Along the top inner edge of a robot's hull, a rail has to take the lid's screws and give its foam seal a flat land. It fits between end walls 1,054 mm apart and against a 3 mm side wall; five M8 screws come down 12 mm from that wall, at 12, 269.5, 527, 784.5 and 1,042 mm from the rear end wall, and reach 9.4 mm below the rail's top. The same screws hold a 300 kg payload on the lid, so any one may have to pull 3 kN, and the lid comes off for service; the yearly need is 240.

Flat bar already has the straight, flat top that the seal wants, so the rail is 25 x 8 mm bar in S235, sawn to 1,054 mm and welded to the wall.

The 8 mm thickness gives each M8 thread one diameter of depth. At 3 kN the thread shears at under 25 MPa, and the screw's 9.4 mm of reach fills the whole thread. The 25 mm width puts the screw line almost in the middle and leaves 9 mm of metal between thread and free edge.

Welding a long thin bar to a sheet wall pulls it a little. The five threads are therefore drilled and tapped in the finished hull, where they can be set to the lid's pattern.

The part in FreeCAD (millimetres):

```python
"""Long rail. Carries the lid and its M8 threads.

The origin is the middle of the top face, 527 mm from the rear end wall; y points to the side wall.
"""

import FreeCAD as App
import Part
from FreeCAD import Vector

HULL_L, HULL_W = 1060, 470
SHEET = 3
PLATE = 8  # thickness of the bar
INNER_L, INNER_W = HULL_L - 2 * SHEET, HULL_W - 2 * SHEET
RAIL_W = 25  # flat bar under the lid's edge
RAIL_Y = (INNER_W - RAIL_W) / 2
LID_EDGE = 15  # screws from the lid's edge
LID_STATIONS = [(HULL_L - 2 * LID_EDGE) * k / 4 for k in range(-2, 3)]
LID_THREAD = 8
RAIL_HOLE_Y = HULL_W / 2 - LID_EDGE - RAIL_Y

rail = Part.makeBox(INNER_L, RAIL_W, PLATE, Vector(-INNER_L / 2, -RAIL_W / 2, -PLATE))
holes = [
    Part.makeCylinder(LID_THREAD / 2, PLATE + 2, Vector(x, RAIL_HOLE_Y, -PLATE - 1))
    for x in LID_STATIONS
]
rail = rail.cut(holes)

result = rail
Part.show(result)
```
